A user turns this with finger and thumb to switch one hanging lamp on or off. It screws into the insulated spindle of a bought rotary switch.

Measure from the lampholder's axis, outward. The spindle has an M3 thread from 0.5 to 8.6 mm, then a plain 3.6 mm bore to its face at 14.3 mm. The holder's outer wall is at 16.5 mm, with a 4.5 mm hole for the stem. A ring above the key stands out to 19 mm from the holder's axis; its lower edge is 8.5 mm above the key's own axis.

Turning should need less than 0.15 N m, always in the direction that tightens the thread, and it mustn't work loose. Someone will knock it while cleaning: allow 50 N sideways at the very end. It is seen close up, in polished gold-coloured metal. Annual need: 30,000.

The knock decides the stem. An M3 thread alone would be a poor beam, so a plain 3.5 mm stem sits 5.7 mm deep in the spindle's bore and takes the bending. The head ends at 30.2 mm, 15.9 mm beyond the spindle's face: 50 × 15.9 / 4.21 mm³ = 189 MPa, against roughly 300 MPa yield for half-hard C360 bar. The stem's fit in the plastic spindle still needs a test.

The stem's shoulder seats at 8.6 mm. Ahead of it are a 2.3 mm thread relief and 6 mm of M3, fixed with thread-locker.

The head is 14 mm across, so 0.15 N m needs about 11 N from each of finger and thumb. It flares from a 4 mm neck, 5 mm outside the holder, on an 8 mm radius to a 1.3 mm rim, which leaves space behind for fingertips. The key is turned in one piece, polished and lacquered.

The model, in CadQuery:

```python
"""Key. z from the holder's axis. The plain stem takes knocks in the spindle's bore; the thread behind it is locked with adhesive."""

import cadquery as cq

EDGE = 0.3
M3 = 3
KEY_D = 14
KEY_RIM = 1.3
KEY_STEM_D = 3.5
KEY_NECK_D = 4
KEY_FLARE_R = 8
KEY_NECK, KEY_END = 21.5, 30.2  # from the holder's axis
KEY_TIP = 1.5
KEY_SEAT = 8.6
KEY_RELIEF_D, KEY_RELIEF_L = 2.3, 1.1

key = (
    cq.Workplane("XZ")
    .moveTo(0, KEY_TIP)
    .lineTo(M3 / 2, KEY_TIP)
    .lineTo(M3 / 2, KEY_SEAT - KEY_RELIEF_L)
    .lineTo(KEY_RELIEF_D / 2, KEY_SEAT - KEY_RELIEF_L)
    .lineTo(KEY_RELIEF_D / 2, KEY_SEAT)
    .lineTo(KEY_STEM_D / 2, KEY_SEAT)
    .lineTo(KEY_STEM_D / 2, KEY_NECK)
    .lineTo(KEY_NECK_D / 2, KEY_NECK)
    .radiusArc((KEY_D / 2, KEY_END - KEY_RIM), KEY_FLARE_R)
    .lineTo(KEY_D / 2, KEY_END)
    .lineTo(0, KEY_END)
    .close()
    .revolve(360, (0, 0, 0), (0, 1, 0))
    .faces("<Z or >Z")
    .edges()
    .chamfer(EDGE)
)

result = key
```
